This shield closes the drive end of a 45.2 kg servo motor, carries its fixed bearing and holds the whole motor out level from a pump bracket, with 123 N m of peak torque, in oil mist. From the mounting face backward: the bracket takes a 180 mm pilot standing 4 mm proud and four M12 screws in 14.5 mm holes on a 215 mm circle at 45 degrees; an 80 mm shaft seal, 8 mm wide, ends at 10.5 mm; a 110 mm bearing, 22 mm wide, starts at 20 mm, and five M5 screws from the front, each with a sealing washer under its lock washer, on a 120 mm circle with the first at the top, pull a retainer against it; the motor's body starts at 19 mm, with a 178 mm bore 10 mm deep and eight M8 threads on a 195 mm circle, first at 22.5 degrees. Build 6,000 a year and stay within 60 mm behind the face.

At 6,000 a year a die pays, so this is A380, cast with 0.6 mm of stock where it is turned. The peak torque puts only 123 / (4 x 0.1075) = 286 N on each mounting screw. The motor's weight, 443 N with its centre less than 0.2 m behind the face, tips it with at most 89 N m. About the flange's lower edge, that pulls each of the two upper screws with 89 / (2 x 0.176) = 253 N. Both are small, so thin ribbed walls will do. A 200 mm square flange, 19 mm thick, is pocketed from behind. A recess in front leaves a 5 mm web, stiffened by ten radial ribs and two rings.

The bearing sits in a sleeve 122 mm outside, a 6 mm wall, that ends at 44 mm. That is 2 mm past the bearing, so the retainer's nose can reach in and pull on the ring.

The M8 heads must not touch the bracket. Their counterbores are 11.5 mm deep, enough for an 8 mm head and a 2 mm lock washer. Pilot, seal seat, bearing bore and spigot are turned, and the spigot carries an O-ring groove 175 mm across at its root.

The part in FreeCAD (millimetres):

```python
"""Front shield, built about the shaft's axis, z: the mounting face is at z = 0, the motor lies toward +z, and y points up."""

import math
import FreeCAD as App
import Part
from FreeCAD import Vector

FRAME = 200
STOCK = 0.6  # on the machined faces of die castings
NOSE = 0.4  # radius in turned inside corners
LEAD_IN = 0.5
EDGE_BREAK = 0.3  # on the flange's cut edges that a hand meets
CLEAR = {3: 3.4, 4: 4.5, 5: 5.5, 8: 9}
FLANGE_T, FLANGE_CORNER, FLANGE_DRAFT = 19, 14.5, 1
PILOT_D, PILOT_H = 180, 4
MOAT_D, MOAT_DEEP = 187, 1  # the shallow groove round the pilot's root
MOUNT_CIRCLE, MOUNT_D = 215, 14.5  # circle and hole of the IEC 60072 flange FF215
TIE_CIRCLE, TIE_COUNT, TIE_START = 195, 8, 22.5  # the M8 screws into the motor's body
TIE_SINK_D, TIE_SINK = 16, 11.5
RECESS_D, RECESS_FLOOR, WEB = 169, 15, 5
HUB_D, HUB_FACE = 115, 4
RIBS, RIB_W = 10, 2
RING_RIBS, RING_RIB_W = (68.5, 75.5), 1.5
SEAL_BOSS_D, SEAL_BOSS_FACE = 91, 1.5
SEAL_D = 80
SEAL_SEAT = 10.5
SEAL_STOP_D = 76
HUB_CIRCLE, HUB_COUNT, HUB_START = 120, 5, 90  # the M5 screws that lock the front bearing
HUB_SEAT, HUB_NOTCH_D, HUB_BOSS_D, HUB_LEAD = 11, 13.5, 11, 13
SLEEVE_D, SLEEVE_END = 122, 44  # round the front bearing
FLANGE_WALL, FLANGE_POCKET = 4.5, 15  # pockets in the back of the flange
SPIGOT_D, SPIGOT_PLAY, SPIGOT_L, SPIGOT_BORE = 178, 0.01, 9, 167  # a locating fit in the motor's body
GLAND_D = 175
GLAND_W = 2.65
GLAND_AT = 3.5
VALLEY_R = 98
MOUNT_ROOM_D = 26
FRONT_BEARING, FRONT_BEARING_X = (60, 110, 22), 20  # 6212
ORIGIN, UP = Vector(0, 0, 0), Vector(0, 0, 1)


def polar(radius, angle):
    return radius * math.cos(math.radians(angle)), radius * math.sin(math.radians(angle))


def ring_of(circle, count, start):
    """The places of a hole circle."""
    return [polar(circle / 2, start + 360 * k / count) for k in range(count)]


def outline(points):
    """A face through points (x, y), or (x, y, radius) where the corner is rounded."""
    corners = [Vector(p[0], p[1], 0) for p in points]
    bends = []
    for k, p in enumerate(corners):
        if len(points[k]) == 2:
            bends.append((p, None, p))
            continue
        radius = points[k][2]
        a = (corners[k - 1] - p).normalize()
        b = (corners[(k + 1) % len(corners)] - p).normalize()
        half = a.getAngle(b) / 2
        trim = radius / math.tan(half)
        middle = (a + b).normalize() * (radius / math.sin(half) - radius)
        bends.append((p + a * trim, p + middle, p + b * trim))
    edges = []
    for k, (start, middle, end) in enumerate(bends):
        edges.append(Part.LineSegment(bends[k - 1][2], start).toShape())
        if middle is not None:
            edges.append(Part.Arc(start, middle, end).toShape())
    return Part.Face(Part.Wire(edges))


def section(points):
    """The half section of a round piece, through points (r, z)."""
    return outline(points).rotated(ORIGIN, Vector(1, 0, 0), 90)


def turned(points, start=0):
    """A round piece from its half section, swept from so many degrees about z."""
    return section(points).revolve(ORIGIN, UP, 360).rotated(ORIGIN, UP, start)


def drawn_down(core, corner, top, deep, angle, radius=0):
    """The faces of a plan at z = top, each extruded downward with so many degrees of draft, and a radius at the bottom.

    The plan is the core grown by corner all round, so corner is also the radius of its corners."""
    foot = corner - deep * math.tan(math.radians(angle))

    def slant(p, out):
        return Part.LineSegment(p + out * corner, p + out * foot - UP * deep).toShape()

    solids = []
    for face in core.Faces:
        walls, ends = [], []
        for edge in face.Edges:
            first, last = edge.FirstParameter, edge.LastParameter
            middle = (first + last) / 2
            probe = edge.valueAt(middle) + edge.tangentAt(middle).cross(UP) * 0.1
            side = 1 if face.distToShape(Part.Vertex(probe))[0] > 0.01 else -1
            start, end = edge.valueAt(first), edge.valueAt(last)
            out = edge.tangentAt(first).cross(UP) * side
            ends += [(start, out), (end, edge.tangentAt(last).cross(UP) * side)]
            if isinstance(edge.Curve, Part.Circle):
                walls.append(slant(start, out).revolve(edge.Curve.Center, edge.Curve.Axis, math.degrees(last - first)))
            else:
                walls.append(slant(start, out).extrude(end - start))
        for vertex in face.Vertexes:
            p = vertex.Point
            a, b = [out for end, out in ends if end.distanceToPoint(p) < 0.001]
            walls.append(slant(p, a).revolve(p, a.cross(b), math.degrees(a.getAngle(b))))
        lids = []
        for z in (0, -deep):
            rim = [e for wall in walls for e in wall.Edges if abs(e.CenterOfMass.z - z) < 0.001]
            lids.append(Part.Face(Part.Wire(Part.sortEdges(rim)[0])))
        skin = Part.makeCompound(walls + lids)
        skin.sewShape()
        solid = Part.makeSolid(skin)
        if solid.Volume < 0:
            solid.reverse()
        if radius:
            solid = solid.makeFillet(radius, [e for e in solid.Edges if abs(e.CenterOfMass.z + deep) < 0.001])
        solids.append(solid.translated(UP * top))
    return solids


def post(place, d, high, angle=2):
    """A drafted boss or core pin: d across at its place, wider toward high above it."""
    wide = d / 2 + abs(high) * math.tan(math.radians(angle))
    return Part.makeCone(d / 2, wide, abs(high), place, Vector(0, 0, math.copysign(1, high)))


def block(x, z, length, width, high, angle):
    """A drafted block centred at x: length by width at z, narrower toward high above it."""
    a, b, inset = length / 2, width / 2, abs(high) * math.tan(math.radians(angle))
    wedge = Part.makeWedge(-a, 0, -b, inset - b, inset - a, a, abs(high), b, b - inset, a - inset)
    return wedge.rotated(ORIGIN, Vector(1, 0, 0), math.copysign(90, high)).translated(Vector(x, 0, z))


def spigot_section(face, way):
    """A shield's spigot as turned, from its end to the seat face at z = face; it points along way."""
    r, end, groove = (SPIGOT_D - SPIGOT_PLAY) / 2, face + way * SPIGOT_L, face + way * GLAND_AT
    return [(r - 0.8, end), (r, end - way * 0.8), (r, groove + way * GLAND_W), (GLAND_D / 2, groove + way * GLAND_W), (GLAND_D / 2, groove), (r, groove), (r, face, NOSE)]


TIE_HOLES = ring_of(TIE_CIRCLE, TIE_COUNT, TIE_START)
MOUNT_HOLES = ring_of(MOUNT_CIRCLE, 4, 45)
HUB_HOLES = ring_of(HUB_CIRCLE, HUB_COUNT, HUB_START)


def flange_core(side, corner, inset):
    """A square with chamfered corners, less inset all round."""
    a = side / 2 - inset
    b = a - corner + inset * (2 - math.sqrt(2))
    return outline([(a, -b), (a, b), (b, a), (-b, a), (-a, b), (-a, -b), (-b, -a), (b, -a)])


def pocket_core(spigot, inset):
    """The pockets in the back of the flange, less inset all round."""
    def disc(radius, x, angle):
        circle = Part.makeCircle(radius + inset, Vector(x, 0, 0))
        return Part.Face(Part.Wire(circle)).rotated(ORIGIN, UP, angle)

    half = FLANGE_WALL / 2 + inset
    valley = outline([(VALLEY_R - 10, -half), (VALLEY_R + 10, -half), (VALLEY_R + 10, half), (VALLEY_R - 10, half)])
    kept = [disc(spigot + 1, 0, 45)]
    kept += [disc(TIE_SINK_D / 2 + 2.5, TIE_CIRCLE / 2, TIE_START + 360 * k / TIE_COUNT) for k in range(TIE_COUNT)]
    for angle in (45, 135, 225, 315):
        kept.append(disc(MOUNT_ROOM_D / 2 - 0.5, -MOUNT_CIRCLE / 2, angle + 180))
        kept.append(valley.rotated(ORIGIN, UP, angle))
    return flange_core(FRAME - 2 * FLANGE_WALL, FLANGE_CORNER - 2.5, inset).cut(kept)


def front_shield_casting():
    pilot, recess, hub, boss, seal = PILOT_D / 2 + STOCK, RECESS_D / 2, HUB_D / 2, SEAL_BOSS_D / 2, SEAL_D / 2 - STOCK
    back, web, bore, sleeve = FLANGE_T + STOCK, RECESS_FLOOR + WEB, FRONT_BEARING[1] / 2 - STOCK, SLEEVE_D / 2
    spigot, spigot_end, shoulder = SPIGOT_D / 2 + STOCK, FLANGE_T + SPIGOT_L, FRONT_BEARING_X + STOCK
    ring_ribs = []
    for r in reversed(RING_RIBS):
        half = RING_RIB_W / 2
        ring_ribs += [(r + half + 0.5, RECESS_FLOOR, 0.8), (r + half, HUB_FACE), (r - half, HUB_FACE), (r - half - 0.5, RECESS_FLOOR, 0.8)]
    casting = drawn_down(flange_core(FRAME, FLANGE_CORNER, 2), 2, back, FLANGE_T + 2 * STOCK, FLANGE_DRAFT)[0]
    casting = casting.cut(Part.makeCylinder(recess + 2, 4 * FLANGE_T, Vector(0, 0, -2 * FLANGE_T)))
    casting = casting.fuse(turned([
        (pilot, 0), (pilot - 0.2, -PILOT_H), (recess, -PILOT_H), (recess - 0.8, RECESS_FLOOR, 1.5), *ring_ribs,
        (hub + 0.5, RECESS_FLOOR, 1), (hub, HUB_FACE), (boss + 0.1, HUB_FACE, 0.8), (boss, SEAL_BOSS_FACE),
        (seal + 0.2, SEAL_BOSS_FACE), (seal - 0.2, SEAL_SEAT - STOCK), (SEAL_STOP_D / 2, SEAL_SEAT - STOCK), (SEAL_STOP_D / 2 + 0.2, SEAL_SEAT + 3),
        (boss - 1.5, SEAL_SEAT + 3), (boss - 1.2, HUB_FACE + WEB, 1.5), (bore - 4, HUB_FACE + WEB, 1.5), (bore - 3.4, shoulder),
        (bore - 0.4, shoulder), (bore + 0.3, SLEEVE_END), (sleeve, SLEEVE_END), (sleeve + 0.8, web, 2),
        (SPIGOT_BORE / 2 - 0.5, web, 1.5), (SPIGOT_BORE / 2, spigot_end), (spigot - 0.2, spigot_end), (spigot + 0.1, FLANGE_T)]))
    casting = casting.cut(turned([(pilot, -STOCK), (pilot + 0.1, MOAT_DEEP, 0.8), (MOAT_D / 2 - 0.1, MOAT_DEEP, 0.8), (MOAT_D / 2, -STOCK)], TIE_START))
    # radial ribs in the recess
    rib = block((hub + recess) / 2, RECESS_FLOOR + 1, recess - hub + 3, RIB_W + 1, HUB_FACE - RECESS_FLOOR - 1, 2.5)
    added = [rib.rotated(ORIGIN, UP, 360 * k / RIBS) for k in range(RIBS)]
    # gussets and bosses behind the bearing screws
    gusset = block((sleeve + recess) / 2 + 1, web - 1, recess - sleeve, 4, SPIGOT_L - 2, 3)
    added += [gusset.rotated(ORIGIN, UP, HUB_START + 360 * k / HUB_COUNT) for k in range(HUB_COUNT)]
    high = SLEEVE_END - web + 1
    for x, y in ring_of(HUB_CIRCLE + 2, HUB_COUNT, HUB_START):
        added.append(Part.makeCone(6, 6 - high * math.tan(math.radians(1.5)), high, Vector(x, y, web - 1)))
    # screw seats, sunk into the hub's rim
    seats = [Vector(x, y, HUB_SEAT) for x, y in HUB_HOLES]
    added += [post(p, HUB_BOSS_D, WEB + 1, 3) for p in seats]
    casting = casting.multiFuse(added).removeSplitter()
    casting = casting.cut([post(p, HUB_NOTCH_D, -HUB_SEAT, 2.5) for p in seats])
    casting = casting.cut(drawn_down(pocket_core(spigot, 1.5), 1.5, back, FLANGE_POCKET, 2.5, 0.6))
    # cored leads for the holes
    casting = casting.cut([post(Vector(x, y, back), MOUNT_D - 2.5, -back - 1, 2.3) for x, y in MOUNT_HOLES])
    casting = casting.cut([post(Vector(x, y, TIE_SINK - STOCK), TIE_SINK_D - 1.8, -TIE_SINK - PILOT_H, 2.8) for x, y in TIE_HOLES])
    casting = casting.cut([post(Vector(x, y, back), CLEAR[8] - 1.8, -back / 2, 3) for x, y in TIE_HOLES])
    for start, way in ((HUB_SEAT, 1), (SLEEVE_END, -1)):
        casting = casting.cut([post(Vector(x, y, start + way * HUB_LEAD), CLEAR[5] - 2, -way * HUB_LEAD, 3) for x, y in HUB_HOLES])
    return casting.removeSplitter()


def drills(places, d, low=-PILOT_H - 1, high=SLEEVE_END + 1):
    """Cylinders at the places of a hole circle, right through unless low and high say otherwise."""
    return [Part.makeCylinder(d / 2, high - low, Vector(x, y, low)) for x, y in places]


PILOT_TURNED = [(PILOT_D / 2 - LEAD_IN, -PILOT_H), (PILOT_D / 2, LEAD_IN - PILOT_H), (PILOT_D / 2, 0, NOSE)]
SEAL_BORED = [(SEAL_D / 2 + 0.4, SEAL_BOSS_FACE), (SEAL_D / 2, SEAL_BOSS_FACE + 1.2), (SEAL_D / 2, SEAL_SEAT, NOSE), (SEAL_STOP_D / 2 - 1, SEAL_SEAT)]
BEARING_BORED = [(FRONT_BEARING[1] / 2 + LEAD_IN, SLEEVE_END), (FRONT_BEARING[1] / 2, SLEEVE_END - LEAD_IN), (FRONT_BEARING[1] / 2, FRONT_BEARING_X, NOSE), (FRONT_BEARING[1] / 2 - 5, FRONT_BEARING_X)]

shield = front_shield_casting()
shield = shield.cut(turned([*PILOT_TURNED, (FRAME, 0), (FRAME, -PILOT_H)]))
shield = shield.cut(turned([*spigot_section(FLANGE_T, 1), (FRAME, FLANGE_T), (FRAME, FLANGE_T + SPIGOT_L)]))
shield = shield.cut(turned([*SEAL_BORED, (SEAL_STOP_D / 2 - 1, SEAL_BOSS_FACE)]))
shield = shield.cut(turned([*BEARING_BORED, (FRONT_BEARING[1] / 2 - 5, SLEEVE_END)]))
shield = shield.cut(drills(MOUNT_HOLES, MOUNT_D))
shield = shield.cut(drills(HUB_HOLES, CLEAR[5]))
shield = shield.cut(drills(TIE_HOLES, CLEAR[8]))
shield = shield.cut(drills(TIE_HOLES, TIE_SINK_D, -PILOT_H, TIE_SINK))
shield = shield.removeSplitter().Solids[0]

flats = [f for f in shield.Faces if isinstance(f.Surface, Part.Plane) and abs(f.normalAt(0, 0).z) > 0.9999]
face, back = (max((f for f in flats if abs(f.CenterOfMass.z - z) < 0.01), key=lambda f: f.Area) for z in (0, FLANGE_T))
mouths = [e for e in back.Edges if isinstance(e.Curve, Part.Circle) and abs(e.Curve.Radius - MOUNT_D / 2) < 0.01]

result = shield.makeChamfer(EDGE_BREAK, [*face.Edges, *back.OuterWire.Edges, *mouths])
Part.show(result)
```
